The last gear of a small gearbox, which turns a floor robot's brush roller.

- Datum: the roller's axis, z = 0 on the gearbox's outer face, +z into the box; mm.
- Driven by a 19-tooth acetal pinion, module 0.8, 20 degrees, no profile shift, 19.2 away, teeth from z = 2 to 7.7.
- The pinion is one piece with a 54-tooth wheel, 33.2 across, from z = 7.7 to 11.8, whose teeth pass 2.58 from the roller's axis.
- Carried by a sealed ball bearing, bore 12, width 4, from z = -2.2 to 1.8. Its inner ring is 13.8 across; the seal and outer ring must not be touched.
- The lid, z = 12.4 to 14, has a 4.2 hole on the axis.
- The roller has a square end, 6.1 wide at its root (z = -4.5) and tapering by 0.6 degrees a side, which reaches in to z = 3.5 and must pull out by hand.
- Roller torque 0.058 N m in use, 0.32 at a jam; 1,300 rpm.
- Dust and hair outside, grease inside. Quantity: 100,000 a year.

The centre distance sets the teeth: 2 × 19.2 / 0.8 − 19 = 29. A jam puts 0.32 / 0.0116 = 28 N on them. With a 5 mm face that is about 19 MPa of bending (form factor 0.36), which moulded PA6 carries, and it runs well against the acetal pinion.

The hub is a press fit in the bearing, with a lead at its tip. Above it a collar of 13.4 mm rests on the inner ring alone and stays off the seal. On the far side a journal of 4.6 mm passes the pinion's large wheel with 0.3 mm to spare, then steps down to 4 mm and runs in the lid's hole, so the gear can't tilt.

The square socket is 6.25 mm wide at its mouth, 6.11 mm at its floor and 6.8 mm deep. It tapers as the roller's end does, which gives the roller 0.2 mm of play all along to slip out, and it is blind, so hair can't pass into the grease.

A ring-shaped recess leaves a 2 mm web between hub and rim and evens out the walls, which keeps the teeth round. The gate sits on the journal's end.

The model, in FreeCAD:

```python
"""Roller gear."""

import math
import FreeCAD as App
import Part
from FreeCAD import Vector

DRAFT = 0.6  # degrees, on moulded walls


def polar(r, degrees):
    return Vector(r * math.cos(math.radians(degrees)), r * math.sin(math.radians(degrees)), 0)


def gear_outline(module, teeth, shift=0.0, backlash=0.12):
    """Involute teeth of 20 degrees, the first on +x."""
    pitch, pressure = module * teeth / 2, math.radians(20)
    base, tip, root = pitch * math.cos(pressure), pitch + module * (1 + shift), pitch - module * (1.25 - shift)
    involute = lambda r: math.sqrt(max(r / base, 1) ** 2 - 1) - math.acos(min(base / r, 1))
    half = lambda r: math.degrees((module * (math.pi / 2 + 2 * shift * math.tan(pressure)) - backlash / 2) / (2 * pitch) + involute(pitch) - involute(r))
    foot = max(base, root)
    foot = root if foot - root < 0.25 * module else foot
    radii, edges = (foot, (foot + tip) / 2, tip), []
    for k in range(teeth):
        centre, after = 360 * k / teeth, 360 * (k + 1) / teeth
        up, down = ([polar(r, centre + side * half(r)) for r in radii] for side in (-1, 1))
        gap = [polar(root, centre + half(foot)), polar(root, after - half(foot))]
        edges += [Part.Arc(*up).toShape(), Part.makeLine(up[-1], down[-1]), Part.Arc(*down[::-1]).toShape()]
        if foot > root:
            edges.append(Part.makeLine(down[0], gap[0]))
        edges.append(Part.makeLine(*gap))
        if foot > root:
            edges.append(Part.makeLine(gap[1], polar(foot, after - half(foot))))
    return Part.Face(Part.Wire(edges))


ROLLER_STAGES = ((0.6, 12, 54), (0.8, 19, 29))
DRIVE_RIM = 12.4
DRIVE_WALL = 1.8
DRIVE_BORE = 12


def centred(width, height, z):
    x, y = width / 2, height / 2
    return Part.makePolygon([Vector(-x, -y, z), Vector(x, -y, z), Vector(x, y, z), Vector(-x, y, z), Vector(-x, -y, z)])


def recess(outer, inner, start, end):
    """Cores a gear between hub and rim, from the top face down."""
    height = start + 0.05 - end
    core = Part.makeCone(outer / 2 - 0.1, outer / 2, height, Vector(0, 0, end))
    return core.cut(Part.makeCone(inner / 2 + 0.1, inner / 2, height, Vector(0, 0, end)))


r = DRIVE_BORE / 2
slope = math.tan(math.radians(DRAFT))

gear = gear_outline(ROLLER_STAGES[1][0], ROLLER_STAGES[1][2])
gear.translate(Vector(0, 0, 2))
part = gear.extrude(Vector(0, 0, 5))

# the hub is pressed into the bearing, and its collar lies on the inner ring only
lead_in = Part.makeCone(r - 0.3, r + 0.01, 0.3, Vector(0, 0, -2))
hub = Part.makeCone(r + 0.01, r + 0.05, DRIVE_WALL + 1.7, Vector(0, 0, -1.7))
collar = Part.makeCylinder(r + 0.7, 2 - DRIVE_WALL, Vector(0, 0, DRIVE_WALL))

length = DRIVE_RIM - 0.2 - 7
journal = Part.makeCone(2.3, 2.3 - length * slope, length, Vector(0, 0, 7))
tip = Part.makeCylinder(2, 1.8, Vector(0, 0, DRIVE_RIM - 0.2))

part = part.multiFuse([lead_in, hub, collar, journal, tip])
part = part.cut(recess(17.6, 11.6, 7, 4))

depth = 4.8 + 2
narrow = 6.25 - 2 * depth * slope
socket = Part.makeLoft([centred(6.25, 6.25, -2), centred(narrow, narrow, 4.8)], True, True)
part = part.cut(socket)

result = part.removeSplitter()
Part.show(result)
```
